- Needed: a joint between a moving steel tray and each of its two guide rods, 40 a year.
- Datum: the rear face of the tray's web, which is 5 mm thick and has a 26.3 mm hole on the rod's centre.
- Rod: 20 mm, ground to f7. Its end face lies 8 behind the datum, square to the web, and has an M8 thread 19 deep.
- In front of the web a flat plate covers everything, so nothing may stand proud there.
- Behind, a fixed bar comes within 17 of the datum when the tray is drawn in.
- Load: a bending moment of 88 N·m from the rod, in either sense.
- The web is weldable mild steel; the air is dry.

The moment decides this joint. A short bore alone cannot hold 88 N·m, so the rod is pulled against a flat floor by an M8 class 12.9 screw with about 19 kN.

The socket is turned from S235, which welds to the web. A 26 mm spigot, 5 long, centres it and ends flush. The 30 mm shoulder takes a fillet all round: with a 3.5 leg it sees about 88,000 / (π × 15² × 2.5) = 50 MPa. At 14 long, the socket stays 3 clear of the bar.

The rod's seat is 20 H7 and 6 deep. It is cut after welding, so distortion does not tilt the rod. From the front, a 14 mm recess 8.5 deep buries the screw head and leaves a 4.5 wall. The head presses on that wall with about 275 MPa, above S235's yield, so some preload is lost in settling; the 19 kN is what remains.

The part in FreeCAD (millimetres):

```python
"""Guide socket. The shoulder bears on the web at z = 0, and the spigot ends flush with its inner face."""

import FreeCAD as App
import Part
from FreeCAD import Vector

LEAD_IN = 0.5
M8_CLEAR = 9
M8_HEAD_BORE, M8_HEAD_DEPTH = 14, 8.5  # for ISO 4762 heads
SHEET = 5
SPIGOT_D = 26
SOCKET_D = 30
GUIDE_SOCKET = 14
GUIDE_SEAT = 6  # depth of the rod's H7 seat; the seats for both rods are cut after welding, in one set-up
GUIDE_D = 20


def rim(part, radius, z):
    """The full circles of that radius at that height."""
    return [e for e in part.Edges if isinstance(e.Curve, Part.Circle) and e.isClosed() and abs(e.Curve.Radius - radius) < 0.01 and abs(e.Curve.Center.z - z) < 0.01]


socket = Part.makeCylinder(SOCKET_D / 2, GUIDE_SOCKET)
socket = socket.fuse(Part.makeCylinder(SPIGOT_D / 2, SHEET, Vector(0, 0, -SHEET)))
socket = socket.cut(Part.makeCylinder(M8_CLEAR / 2, SHEET + GUIDE_SOCKET, Vector(0, 0, -SHEET)))
socket = socket.cut(Part.makeCylinder(GUIDE_D / 2, GUIDE_SEAT, Vector(0, 0, GUIDE_SOCKET - GUIDE_SEAT)))
# buries the screw's head
socket = socket.cut(Part.makeCylinder(M8_HEAD_BORE / 2, M8_HEAD_DEPTH, Vector(0, 0, -SHEET)))
socket = socket.removeSplitter()
socket = socket.makeChamfer(LEAD_IN, rim(socket, SOCKET_D / 2, GUIDE_SOCKET) + rim(socket, GUIDE_D / 2, GUIDE_SOCKET) + rim(socket, SPIGOT_D / 2, -SHEET))

result = socket
Part.show(result)
```
